Two lead batteries ride in the middle of a small tug and must not shift when it stops hard. The tray locates their feet; a bar above, not part of this task, holds them down. Datum: centre of the bay floor, with x across and y along the vehicle.

- Each battery is 165 (x) × 197 (y) × 170 mm and weighs 12.8 kg. They stand side by side, and vary by 2 mm.
- Foam pads, 6 mm thick and 20 mm high, are squeezed to 4 mm round and between the blocks. The middle of those round the blocks is 16 mm above the tray's floor.
- Two M6 standoffs of the hold-down bar stand on the bay floor at x 0, y ±112, and can clamp the tray.
- Air slots in the bay floor, at y ±113 to ±121 and x ±55 to ±135, must stay open.
- The bay is 262 mm long in y.
- Design for a 1 g stop along y. 200 a year.

The tray only has to hold the batteries' feet, so it is a shallow one of 1.5 mm galvanised sheet, laser cut, with six lips bent up. It needs no welding and no paint.

Inside it measures 342 × 205 mm: two blocks of 165 and three 4 mm gaps across, one block of 197 and two gaps along. The foam takes up the 2 mm of variation.

The lips are 30 mm high and reach above the pads. Each end has one lip, and each long side two of 82.5 mm. A 1 g stop puts 251 N on two lips, or 126 N each at 16 mm. That is 2.0 N m on 31.8 mm³, or 63 MPa.

Between the side lips, a 50 mm wide tongue runs out to y ±126 under each standoff, with a 6.6 mm hole. The standoffs clamp the tray without extra screws. Elsewhere it ends at y ±104, so the air slots stay open.

CAD program (FreeCAD, mm):

```python
"""Battery tray. Lips stand round both batteries; two tongues lie under the standoffs."""

import math

import FreeCAD as App
import Part
from FreeCAD import Vector

GA16 = 1.52
CLEAR = {3: 3.4, 4: 4.5, 5: 5.5, 6: 6.6, 8: 9}  # clearance holes, ISO 273
BATTERY = (165, 197, 170)
BATTERY_GAP = 4
BATTERY_TRAY = (252, 30)
HOLD_W = 50
HOLD_SPOTS = [(0, -112), (0, 112)]
SIDES = (1, -1)


def holes(d, low, high, spots):
    """Cylinders on the spots, from low to high."""
    return [Part.makeCylinder(d / 2, high - low, Vector(u, v, low)) for u, v in spots]


def rounded(size, radius, t):
    plate = Part.makeBox(size[0], size[1], t, Vector(-size[0] / 2, -size[1] / 2, 0))
    corners = [e for e in plate.Edges if abs(e.BoundBox.ZLength - t) < 1e-4]
    return plate.makeFillet(radius, corners)


def bent(half, lip, t, width):
    """Bent sheet with a lip at each end of X, centred on Y. Inside radius t."""
    c = half - 2 * t  # centres of the bends, at height 2 * t

    def line(a, b):
        return Part.makeLine(Vector(a[0], -width / 2, a[1]), Vector(b[0], -width / 2, b[1]))

    def bend(side, r):
        k = r * math.sqrt(0.5)
        return Part.Arc(
            Vector(side * (c + r), -width / 2, 2 * t),
            Vector(side * (c + k), -width / 2, 2 * t - k),
            Vector(side * c, -width / 2, 2 * t - r),
        ).toShape()

    edges = [
        line((-half, lip), (-half, 2 * t)),
        bend(-1, 2 * t),
        line((-c, 0), (c, 0)),
        bend(1, 2 * t),
        line((half, 2 * t), (half, lip)),
        line((half, lip), (half - t, lip)),
        line((half - t, lip), (half - t, 2 * t)),
        bend(1, t),
        line((c, t), (-c, t)),
        bend(-1, t),
        line((t - half, 2 * t), (t - half, lip)),
        line((t - half, lip), (-half, lip)),
    ]
    return Part.Face(Part.Wire(edges)).extrude(Vector(0, width, 0))


TRAY_LIPS = (BATTERY[0] + 1.5 * BATTERY_GAP, BATTERY[1] / 2 + BATTERY_GAP)  # their inner faces

length, lip = BATTERY_TRAY
x, y = TRAY_LIPS[0] + GA16, TRAY_LIPS[1] + GA16

tray = bent(x, lip, GA16, 2 * (y - 2 * GA16))
parts = []
for s in SIDES:
    sheet = bent(y, lip, GA16, BATTERY[0] / 2)
    sheet.rotate(Vector(0, 0, 0), Vector(0, 0, 1), 90)
    sheet.translate(Vector(s * BATTERY[0] / 2, 0, 0))
    parts.append(sheet)
parts.append(rounded((HOLD_W, length), 8, GA16))
tray = tray.multiFuse(parts).removeSplitter()
tray = tray.cut(holes(CLEAR[6], 0, GA16, HOLD_SPOTS))

result = tray
Part.show(result)
```
